Measured along the gripper's beam from the hand's axis; minus is toward the robot.
- Hangs a four-finger hand, and a pressure regulator above it, beyond the end of a beam.
- Beam: flat underside 50 mm wide with a 10 mm T-slot along its middle for M6 nuts. It ends at −46.
- A second beam lies under the first and ends at −132.
- Hand: a 20 mm steel stem with an M16 end comes up from below, at 0.
- Regulator: foot 54 by 52 mm, level with the beam's underside, two M6 threads at 22, ±16 mm to the sides.
- Hand and fruit weigh about 6 kg and hang up to 600 mm below: 30 Nm sideways at 1 g.
- Make 1,000 a year.

Stem, regulator and beam all meet one plane, so a plain bar is enough: 166 by 60 by 20 mm, milled from 6061. It runs from −127, 5 mm clear of the lower beam, to 39.

The thickness comes from the stem. An M16 thread in aluminium wants at least its own diameter, and 20 mm leaves 16 beyond the relief at the stem's shoulder. Bending is then no issue: beside the stem's hole 44 mm of width remain, and 30 Nm makes 10 MPa.

Two M6 screws go up into the T-slot at −108 and −63. Under the sideways load the plate tips about the beam's edge, 25 mm from the slot, so the screws share 1,200 N.

Two more plain holes let the regulator be screwed on from below. It covers the stem's thread, so the stem must end below the plate's top.

The part in CadQuery (millimetres):

```python
"""Nose plate."""

import cadquery as cq

CLEARANCE = {3: 3.4, 4: 4.5, 5: 5.5, 6: 6.6, 8: 9, 10: 11, 12: 13.5, 16: 17.5, 20: 24}

NOSE_PLATE, NOSE_THICK, NOSE_SCREWS = (156, 322), 20, [(175, 0), (220, 0)]
HAND = 283
REGULATOR = 287
REGULATOR_SCREWS = [(18, -16), (18, 16)]

# from the hand's axis
start, end = (x - HAND for x in NOSE_PLATE)
screws = [(x - HAND, y) for x, y in NOSE_SCREWS] + [(REGULATOR + x - HAND, y) for x, y in REGULATOR_SCREWS]

result = (
    cq.Workplane("XY")
    .box(end - start, 60, NOSE_THICK, centered=(False, True, False))
    .translate((start, 0, 0))
    .edges("|Z")
    .fillet(4)
    .faces(">Z")
    .workplane(origin=(0, 0, 0))
    .pushPoints(screws)
    .hole(CLEARANCE[6])
    .faces(">Z")
    .workplane(origin=(0, 0, 0))
    .hole(16)
)
```
